An unmanned outdoor carrier has a battery door in each flank, and this upright stands at the rear of the doorway, holding up the edge of the load deck. Heights count from the top of the 40 mm wide steel sill on which it stands: the deck rail's underside is at 655 mm, a 40 mm square frame arm meets the inner face at 345, and a 30 mm square rail butts against the rear face at 534. A bulkhead takes M6 screws in the front face at 55 and 285 mm, and the hull panel takes them in the outer face at 150 and 585; a jolt can press 1.8 kN down on the post, in rain and mud, and 20 are needed a year, half for each flank.

Strength hardly matters here: 1.8 kN on a 40 x 40 x 2 tube is 7 MPa at its screw holes. The neighbours settle the section. At 40 mm wide it sits flush on the sill and gives the frame arm a full face to weld to. I use S355 tube, sawn square to 655 mm and welded in.

A 2 mm wall holds only two turns of an M6 thread, so each screw gets a countersunk rivet nut in a 9 mm hole, opening to 11 at the surface. The nut then lies flush under its panel. The front face has its two holes at 55 and 285 mm. The panel's two heights are drilled in both side walls, so one piece fits either flank and the shop needs only one drilling jig. The open holes also vent the tube while it is welded, so it needs no separate vent.

It does need a drain. The deck rail is only 30 mm wide and leaves an 8 mm slot of the bore open to the rain, and spray gets in through the two spare holes in the inner face. Without a drain, water could stand 145 mm deep on the sill, where it would rust the tube and might split it in a frost. So the rear face has an 8 mm drain hole, centred 8 mm above the sill. Its lower edge is 4 mm up, to stay clear of the weld. Up to 4 mm of water can remain below it, so I have the foot coated with cavity wax, sprayed in through the same hole after painting.

CAD program (CadQuery, mm):

```python
"""Door post. X points forward; Z counts from the ground, so the sill's top lies at Z = 275."""

import cadquery as cq

TUBE, LIGHT, TUBE_WALL = 40, 30, 2
NUT_HOLE = 9
NUT_HEAD = 11
DRAIN, DRAIN_RISE = 8, 8  # the hole's diameter, and its centre's height above the sill
RAIL_Z = 255
DECK_Z = 960
RAIL_TOP = RAIL_Z + TUBE / 2

POST_ROW = (425, 860)
BULKHEAD_ROW = (330, 560)


def box_tube(size, lo, hi, wall=TUBE_WALL):
    """EN 10219 hollow section on the Z axis."""
    base = cq.Workplane("XY", origin=(0, 0, lo))
    outer = base.rect(size, size).extrude(hi - lo).edges("|Z").fillet(2 * wall)
    bore = base.rect(size - 2 * wall, size - 2 * wall).extrude(hi - lo).edges("|Z").fillet(wall)
    return outer.cut(bore)


def nut_seats(body, face, points):
    """Countersunk holes for rivet nuts, in the wall that the face's workplane lies on."""
    return body.copyWorkplane(face).pushPoints(points).cskHole(NUT_HOLE, NUT_HEAD, 90, depth=5)


fore = cq.Workplane("YZ", origin=(TUBE / 2, 0, 0))
aft = cq.Workplane("ZY", origin=(-TUBE / 2, 0, 0))
left = cq.Workplane("ZX", origin=(0, TUBE / 2, 0))
right = cq.Workplane("XZ", origin=(0, -TUBE / 2, 0))

post = box_tube(TUBE, RAIL_TOP, DECK_Z - LIGHT)
post = nut_seats(post, fore, [(0, z) for z in BULKHEAD_ROW])
post = nut_seats(post, left, [(z, 0) for z in POST_ROW])
post = nut_seats(post, right, [(0, z) for z in POST_ROW])
post = post.copyWorkplane(aft).pushPoints([(RAIL_TOP + DRAIN_RISE, 0)]).hole(DRAIN, 5)  # drain, which also takes the cavity wax

result = post
```
